The removable half of an actuator's box meets a fixed half in the plane of the valve's axis; x runs along that axis, y upward. Their outline spans x 11 to 102.5 and, at the joint, y -32.5 to 30.5, curving in 4.5 mm toward the broad face; the fixed half has tongues 0.9 x 1.5 mm at y 28.95 (x 35 to 63) and y -30.95 (x 19 to 95). Four 2.9 x 25 tapping screws with 5.5 mm heads hold it at (15, 22), (15, -24), (98, 11) and (98, -16.5). It must clear a 35.3 mm barrel (x 39 to 71.8), the square foot and flange before it (x 19.4 to 39, up to 35.5 mm wide), a 30.5 x 29.5 mm neck at the near end, a 6 mm rod at the far end, an 8 mm air fitting rising at x 27, 5 mm from the joint, and a 27 mm receptacle flange at x 82, y 28. Air from small leaks must escape.

Every neighbour that passes through the wall lies at or near the joint, so each opening is a notch open to the joint. The mould then needs no slides. The notch for the air fitting runs 9.4 mm in from the edge and ends round; the one for the receptacle clears its flange by 0.2 mm all round, so the cover lifts off without disturbing either.

PC-ABS V0 is moulded with 2 mm walls and 1° draft, about half that on the bosses, the barrel's rib and the cored holes. Bosses joined to the end walls carry the screws' pull down to the joint. Heads sit in pockets 6 mm wide and 2.8 mm deep, just below the surface, with a wall moulded round each pocket inside. Between pocket and end face the wall thins to 0.7 mm at the near end and 1.2 mm at the far end; the heads bear on the pockets' floors, not on it.

Rebates, open to the inside, take the tongues with 0.1 mm between tongue and lip. They keep the long edges from moving inward; only the wall's own stiffness keeps them from bowing outward. A rib shaped to the barrel supports the broad side at x 65, and a 1.2 mm hole lets the box breathe.

CAD program (build123d, mm):

```python
"""Cover."""

import math
from build123d import *

CUBE = 29.5
CUBE_R = 3
CUBE_RIDGE = 30.5
FORGE_DRAFT = 3.5
MOUTH_AT = 24
BARREL_D = 35.3
BARREL_AT = 39
END_AT = 71.8
FITTING_AT = 27
FITTING_D = 8
AIR_PITCH = 5
BOX_FROM, BOX_TO, BOX_HALF, BOX_TOP, BOX_BOTTOM, ARCH, BOX_ROUND = 11, 102.5, 20, 26, -28, 4.5, 1
WALL, DRAFT, PIN_DRAFT, PLAY = 2, 1, 0.01, 0.2
BOX_FLOOR = BOX_HALF - WALL
PINHOLE = (27, -13)
PINHOLE_D = 1.2
SCREWS = [(15, 22), (15, -24), (98, 11), (98, -16.5)]
SINK_D, SINK = 6, 2.8
BOSS_D = 5.8
SCREW_HOLE = 3.1
RIB = 1.1
SADDLE_AT = 65
SADDLE_W = 20
WINDOW_D = 7
TONGUE, TONGUE_H = 0.9, 1.5
TONGUES = [(49, BOX_TOP + ARCH - WALL + TONGUE / 2, 28), (57, BOX_BOTTOM - ARCH + WALL - TONGUE / 2, 76)]
SOCKET_AT = 82
SOCKET_SEAT = 28
SOCKET_FLANGE_D = 27
CUT = Mode.SUBTRACT
UP = (Align.CENTER, Align.CENTER, Align.MIN)


def disc(d, z0, z1, mode=Mode.ADD):
    """A round step or bore from z0 to z1."""
    with Locations((0, 0, (z0 + z1) / 2)):
        Cylinder(d / 2, abs(z1 - z0), mode=mode)


def cored(d, mouth, floor, mode=CUT):
    """A moulded hole that is d across at its floor, with draft toward its mouth."""
    depth = abs(mouth - floor)
    with on_face((0, 0, floor), (0, 0, mouth - floor)):
        Cone(d / 2, d / 2 + depth * PIN_DRAFT, depth, align=UP, mode=mode)


def on_face(origin, normal):
    return Locations(Plane(origin, z_dir=normal))


def box_form(inset=0):
    """One half of the box as a solid: arched above and below, drafted at the ends."""
    top, bottom = BOX_TOP - inset, BOX_BOTTOM + inset
    with BuildPart() as form:
        with BuildSketch(Plane.YZ):
            with BuildLine():
                upper = ThreePointArc((top, -BOX_HALF), (top + ARCH, 0), (top, BOX_HALF))
                lower = ThreePointArc((bottom, -BOX_HALF), (bottom - ARCH, 0), (bottom, BOX_HALF))
                Line(upper @ 0, lower @ 0)
                Line(upper @ 1, lower @ 1)
            make_face()
        extrude(amount=BOX_TO + 1, dir=(1, 0, 0))
        with BuildSketch():
            with Locations(((BOX_FROM + BOX_TO) / 2, 0)):
                Rectangle(BOX_TO - BOX_FROM - 2 * inset, 4 * BOX_TOP)
        extrude(amount=BOX_HALF - inset, taper=DRAFT, mode=Mode.INTERSECT)
        fillet([e for e in form.edges() if e.center().Z > 1], BOX_ROUND)
    return form.part


def outer_pins(d, depth):
    """The holes that lead in from the broad side, one at each screw."""
    with BuildPart() as pins:
        with Locations(*SCREWS):
            cored(d, BOX_HALF, BOX_HALF - depth, Mode.ADD)
    return pins.part


def half_shell():
    """What housing and cover have in common."""
    with BuildPart() as shell:
        add(box_form())
        add(box_form(WALL), mode=CUT)
        with BuildSketch():  # screw bosses, joined to the end walls
            for x, y in SCREWS:
                with Locations((x + math.copysign(WALL, x - BARREL_AT), y)):
                    SlotCenterToCenter(2 * WALL, BOSS_D)
        extrude(amount=BOX_FLOOR, taper=-DRAFT / 2)
        with BuildSketch(Plane.XY.offset(BOX_FLOOR / 2)):  # saddle for the barrel
            with Locations((SADDLE_AT, 0)):
                Rectangle(RIB, SADDLE_W)
        extrude(amount=BOX_FLOOR / 2, taper=-DRAFT / 2)
        add(box_form(), mode=Mode.INTERSECT)
        with Locations(Plane.YZ):
            disc(BARREL_D, BARREL_AT, END_AT, CUT)
            disc(WINDOW_D, BOX_TO - 2 * WALL, BOX_TO, CUT)  # the rod comes out here
        with BuildSketch(Plane.YZ) as opening:  # round the body's neck
            Trapezoid(CUBE_RIDGE + 4 * PLAY, CUBE / 2 + 2 * PLAY, 90 - FORGE_DRAFT, align=(Align.CENTER, Align.MIN))
            fillet(opening.vertices().group_by(Axis.Y)[-1], CUBE_R)
        extrude(amount=MOUTH_AT, mode=CUT)
    return shell.part


with BuildPart() as cover:
    add(half_shell())
    with BuildSketch(Plane.XY.offset(BOX_HALF - SINK - WALL)):  # walls round the screw heads
        with Locations(*SCREWS):
            Circle(SINK_D / 2 + RIB + PLAY)
    extrude(amount=SINK, taper=-DRAFT)
    add(box_form(), mode=Mode.INTERSECT)
    with Locations(*SCREWS):
        cored(SCREW_HOLE, 0, BOX_HALF - SINK)
    add(outer_pins(SINK_D, SINK), mode=CUT)
    with BuildSketch(Plane.XZ.offset(-BOX_TOP)) as notch:  # round the air fitting
        with Locations((FITTING_AT, 0)):
            Trapezoid(FITTING_D + 4 * PLAY, AIR_PITCH + FITTING_D / 2 + 2 * PLAY, 90 - DRAFT, align=(Align.CENTER, Align.MIN))
        fillet(notch.vertices().group_by(Axis.Y)[-1], FITTING_D / 2 + PLAY)
    extrude(amount=-2 * ARCH, mode=CUT)
    with on_face((SOCKET_AT, SOCKET_SEAT, 0), (0, 1, 0)):  # round the receptacle's flange
        disc(SOCKET_FLANGE_D + 2 * PLAY, -ARCH, ARCH, CUT)
    with Locations(PINHOLE):  # the box breathes here
        cored(PINHOLE_D, BOX_FLOOR, BOX_HALF)
    for x, y, length in TONGUES:
        with Locations((x, y)):
            Box(length + 2 * PLAY, TONGUE + PLAY, TONGUE_H + PLAY, align=UP, mode=CUT)

result = cover.part
```
